- Two of these, 44 mm apart between centres, pass a hydraulic ram's push into a lift table's scissor frame.
- Datum: the centre of the frame's cross beam, a 60 x 60 mm hollow section with R10 corners.
- The ram's 20 mm pin lies 52 mm behind and 55 mm above that centre.
- Push: up to 18.9 kN per lug. Relative to the frame it points 25° above forward when lowered, and turns to 87° as the table rises.
- With the table lowered, the deck's sheet is 22 mm above the pin's centre.
- The ram's eye, 30 mm across, works between the two.
- Indoors; 4,000 a year.

The push always points forward and up, so the lug should hook round the beam and press on its rear face and underside. I give it a closed square window of 60.5 mm, set so that those two sides touch and the 0.5 mm of play lies at the front and top. The lug slips over the beam's end, and the welds don't carry the push alone.

It is laser cut from 10 mm S355. The eye has a radius of 17 mm round a 20 mm hole. That leaves 7 mm at each side, so 18.9 kN / 140 mm² = 135 MPa, and 5 mm of air below the deck. At least 8 mm of plate surrounds the beam.

The pin's hole is reamed in line with the second lug after welding, because the pin passes through both.

CAD program (CadQuery, mm):

```python
"""Ram lug."""

import math

import cadquery as cq

PLATE_T = 10
PIN_D = 20
BOX, BOX_T, BOX_AT = 60, 5, 118
LUG_AT = 170
LUG_UP = 55


def rim(circle, angle):
    """The point on a circle at an angle in radians."""
    x, y, r = circle
    return x + r * math.cos(angle), y + r * math.sin(angle)


def hull(*circles):
    """The outline drawn tight round circles, each given as x, y, radius, anticlockwise."""
    following = circles[1:] + circles[:1]
    angles = []  # where each circle's tangent to the next one leaves it
    for (x1, y1, r1), (x2, y2, r2) in zip(circles, following):
        dx, dy = x2 - x1, y2 - y1
        angles.append(math.atan2(dy, dx) - math.acos((r1 - r2) / math.hypot(dx, dy)))

    outline = cq.Workplane("XY").moveTo(*rim(circles[0], angles[-1]))
    for i, (circle, after) in enumerate(zip(circles, following)):
        start, end = angles[i - 1], angles[i]
        middle = start + (end - start) % (2 * math.pi) / 2
        outline = outline.threePointArc(rim(circle, middle), rim(circle, end)).lineTo(*rim(after, end))
    return outline.close()


eye, corner = (BOX_AT - LUG_AT, LUG_UP), BOX / 2 - 2 * BOX_T
lug = (
    hull((*eye, 17), *[(a * corner, b * corner, 19) for a, b in ((-1, -1), (1, -1), (1, 1))])
    .moveTo(*eye)
    .circle(PIN_D / 2)
    .extrude(PLATE_T / 2, both=True)
)

# it slips over the beam and bears on two of its faces
window = (
    cq.Workplane("XY")
    .box(BOX + 0.5, BOX + 0.5, 2 * PLATE_T)
    .edges("|Z")
    .fillet(2 * BOX_T)
    .translate((0.25, 0.25, 0))
)

result = lug.cut(window)
```
